A small roller holds up the top run of a rubber track. It sits in a fork made of two of these lugs. Datum: the roller's axis.

- The lug stands on the flat top of the steel track beam, 42 mm below the axis, beside a slot for the roller 120 mm long.
- The roller is 120 mm in diameter. Its fixed shaft has an M12 thread in each end; the lugs' inner faces are 48 mm apart.
- Guide horns on the track pass over the lugs, with tips 30 mm above the axis.
- Each lug carries 2 kN down and 1 kN sideways, at the axis.
- Stones and mud get in.
- 400 are needed a year.

Sideways load decides the foot. With 1 kN at 42 mm, a foot 90 mm long and 8 mm thick is bent with 44 MPa. The downward 2 kN matters little: beside the hole, 38 × 8 mm remain, which gives 7 MPa.

The lug narrows from 90 mm at the foot to 40 mm at the top and ends 13 mm above the axis. The track's horns then pass 17 mm over it, and the head of an M12 screw still lies within its outline. The top corners are rounded to 8 mm.

A 13.5 mm hole lets an M12 screw pass into the shaft's end, so the roller comes out upward without cutting a weld. The lug is a flat piece of S355, laser-cut with its hole in one go, and painted with the track frame.

The part in build123d (millimetres):

```python
"""Carrier lug."""

import math
from build123d import *

def polar(r, degrees):
    return r * math.cos(math.radians(degrees)), r * math.sin(math.radians(degrees))


CLEAR = {3: 3.2, 5: 5.5, 6: 6.6, 8: 9, 10: 11, 12: 13.5, 16: 17.5, 20: 22, 24: 26}
RIB_T = 8
CARRIER_Z = 377
BEAM_Z1 = 327
BEAM_T = 8
CUT = Mode.SUBTRACT
CENTRE = [(0, 0)]


def outline(points, radius=0):
    """A polygon's face; a third number rounds that corner."""
    turn = sum(a[0] * b[1] - a[1] * b[0] for a, b in zip(points, points[1:] + points[:1]))
    points, ends = points[::1 if turn > 0 else -1], []
    for before, (x, y, *own), after in zip(points[-1:] + points[:-1], points, points[1:] + points[:1]):
        p, r = Vector(x, y), own[0] if own else radius
        u, v = (Vector(before[:2]) - p).normalized(), (Vector(after[:2]) - p).normalized()
        half = math.radians(u.get_angle(v)) / 2
        ends.append([p + u * (r / math.tan(half)), p + (u + v).normalized() * (r / math.sin(half) - r), p + v * (r / math.tan(half))] if r else [p])
    edges = []
    for a, b in zip(ends, ends[1:] + ends[:1]):
        edges += [Edge.make_three_point_arc(*a)] if len(a) > 1 else []
        edges += [Edge.make_line(a[-1], b[0])] if a[-1] != b[0] else []
    return Sketch([Face(Wire(edges))])


def wrap(circles, grow=0):
    """The face inside a band drawn round circles (x, y, r), given anticlockwise."""
    circles = [(Vector(x, y), r + grow) for x, y, r in circles]
    if len(circles) == 1:
        return Face(Wire.make_circle(circles[0][1], Plane(circles[0][0])))
    pairs = list(zip(circles, circles[1:] + circles[:1]))
    normals = [math.degrees(math.atan2((b - a).Y, (b - a).X) - math.acos((r - s) / (b - a).length)) for (a, r), (b, s) in pairs]
    edges = []
    for k, ((a, r), (b, s)) in enumerate(pairs):
        start, sweep = normals[k - 1], (normals[k] - normals[k - 1]) % 360
        edges.append(Edge.make_three_point_arc(*[a + Vector(polar(r, start + sweep * f)) for f in (0, 0.5, 1)]))
        edges.append(Edge.make_line(a + Vector(polar(r, normals[k])), b + Vector(polar(s, normals[k]))))
    return Face(Wire(edges))


def prism(sketch, z0, z1, plane=Plane.XY, mode=Mode.ADD):
    extrude(plane.offset(z0) * sketch, z1 - z0, dir=plane.z_dir, mode=mode)


def pattern(sketch, spots):
    """Copies of a sketch at (x, y) or (x, y, degrees)."""
    return Sketch([Location((*spot[:2], 0), spot[2] if len(spot) > 2 else 0) * face for spot in spots for face in sketch.faces()])


def rod(d, z0, z1, spots=CENTRE, plane=Plane.XY, mode=Mode.ADD):
    prism(pattern(wrap([(0, 0, d / 2)]), spots), z0, z1, plane, mode)


def bore(d, z0, z1, spots=CENTRE, plane=Plane.XY):
    rod(d, z0, z1, spots, plane, CUT)


def plate(sketch, t, **hole_sets):
    """A flat piece; hole_sets are (diameter, spots)."""
    with BuildPart() as part:
        prism(sketch, 0, t)
        for d, spots in hole_sets.values():
            bore(d, 0, t, spots)
    return part.part


foot = BEAM_Z1 + BEAM_T - CARRIER_Z

result = plate(outline([(-45, foot), (45, foot), (20, 13, 8), (-20, 13, 8)]), RIB_T, bolt=(CLEAR[12], CENTRE))
```
